- Closes the side of a robot's forearm over a motor's belt drive. Both sides are alike, so 800 a year.
- Datum: the forearm's flat side face; lengths are from the elbow axis, heights from the centreline.
- M3 threads at 162 mm, 36 mm above and below, and at 309 mm, 30 mm above and below.
- Under it, pulleys and their end screws stand up to 11.2 mm above the face.
- Behind it, a flat plate ends at 152 mm, with its outside 14 mm above the face. The two should look like one surface. The forearm's own step under that plate reaches to 153 mm.
- In front, the face ends in a 42 mm radius about a point at 335 mm.
- A 30 mm strap is drawn tight round the forearm from 197 mm on.
- People touch it; fitters take it off to reach the belt. Dry room, IP30.

It has to be a shallow dish: flush with the plate at 14 mm, and hollow enough for the pulleys. Bent sheet would leave open corners along the curved outline. At 800 a year a simple two-plate mould is worth having, so I mould it, in polycarbonate with 30% glass fibre.

With a 2 mm wall the inside is 12 mm high, which clears the highest end screw by 0.8 mm. The outline is symmetrical about the centreline, so one mould serves both sides of the arm. Walls have 2° of draft, and the outer edge is rounded to 2.8 mm for hands and strap.

A screw through the thin roof alone would dish it. Four posts therefore run from the roof down to the forearm's face, and the screws clamp through them. The screws must go in without thread locker, which cracks polycarbonate.

The glass is there for the 0.8 mm over the end screws, which must last when someone presses there. A thumb's 30 N would bend an 86 mm wide roof of plain ABS (2300 MPa) by 0.08 × 30 × 86² / (2300 × 2³) = 1.0 mm if its edges are held fast, and by 2.2 mm if they can tilt (0.18 in place of 0.08), so it would rub on a spinning screw. Polycarbonate with 30% glass fibre (8000 MPa) bends by 0.3 to 0.6 mm and stays clear. That stiffness holds along the fibres, so the mould is filled from one long side, which lays them across the roof. Glass can streak a smooth surface, so the mould gives the outside a fine texture.

CAD program (CadQuery, mm):

```python
"""Forearm cover, moulded in polycarbonate with 30% glass fibre: the roof must stay off the end screws when pressed."""

import math
import cadquery as cq

FOREARM_LENGTH = 335
SHEET = 2
COVER_WALL = 2
CLEAR = {2.5: 2.9, 3: 3.4, 4: 4.5, 5: 5.5, 6: 6.6, 8: 9}


def polar(radius, angle, about=(0, 0)):
    return about[0] + radius * math.cos(math.radians(angle)), about[1] + radius * math.sin(math.radians(angle))


def grid(us, vs, about=(0, 0)):
    return [(about[0] + u, about[1] + v) for u in us for v in vs]


FOREARM_STEP = 153
FOREARM_WAIST = 228
FOREARM_HALF = 42
FOREARM_WIDE = 54
FOREARM_COVER = [(FOREARM_STEP + 5.5, -40, 5), (FOREARM_WAIST, -5, 40), (FOREARM_LENGTH - 8, 0, 38), (FOREARM_WAIST, 5, 40), (FOREARM_STEP + 5.5, 40, 5)]
FOREARM_COVER_SCREWS = [*grid([162], (-36, 36)), *grid([309], (-30, 30))]


def tangents(outline, inset=0):
    """Each circle of an outline as (centre, radius, where the outline meets it, where it leaves it)."""
    circles = [(u, v, r - inset) for u, v, r in outline]
    normals = []
    for (u0, v0, r0), (u1, v1, r1) in zip(circles, circles[1:] + circles[:1]):
        normals.append(math.degrees(math.atan2(v1 - v0, u1 - u0) - math.acos((r0 - r1) / math.hypot(u1 - u0, v1 - v0))))
    return [((u, v), r, normals[k - 1], normals[k]) for k, (u, v, r) in enumerate(circles)]


def contour(level, outline, inset=0):
    arcs = []
    for centre, r, start, end in tangents(outline, inset):
        turn = (end - start) % 360
        arcs.append([polar(r, start + turn * part, centre) for part in (0, 0.5, 1)])
    sketch = cq.Workplane("XY", origin=(0, 0, level)).moveTo(*arcs[-1][2])
    for start, middle, end in arcs:
        sketch = sketch.lineTo(*start).threePointArc(middle, end)
    return sketch.close().val()


def prism(height, outline, draft, edge, inset=0):
    """An outline drawn upwards; it narrows by the draft and its far edge is rounded."""
    first = contour(0, outline, inset)
    last = contour(height, outline, inset + height * math.tan(math.radians(draft)))
    body = cq.Workplane(obj=cq.Solid.makeLoft([first, last], True))
    return body.faces(">Z").edges().fillet(edge)


def cones(points, bottom, top, height):
    cone = cq.Solid.makeCone(bottom, top, height)
    return cq.Workplane("XY").pushPoints(points).eachpoint(lambda place: cone.moved(place), True)


depth = FOREARM_WIDE + SHEET - FOREARM_HALF
draft = 2
edge = 2.8

room = (
    prism(depth - COVER_WALL, FOREARM_COVER, draft, edge - COVER_WALL, COVER_WALL)
    .cut(cones(FOREARM_COVER_SCREWS, 3.1, 3.3, depth - 1))
    .union(cones(FOREARM_COVER_SCREWS, 1.9, CLEAR[3] / 2, depth))
)

cover = prism(depth, FOREARM_COVER, draft, edge).cut(room)

result = cover
```
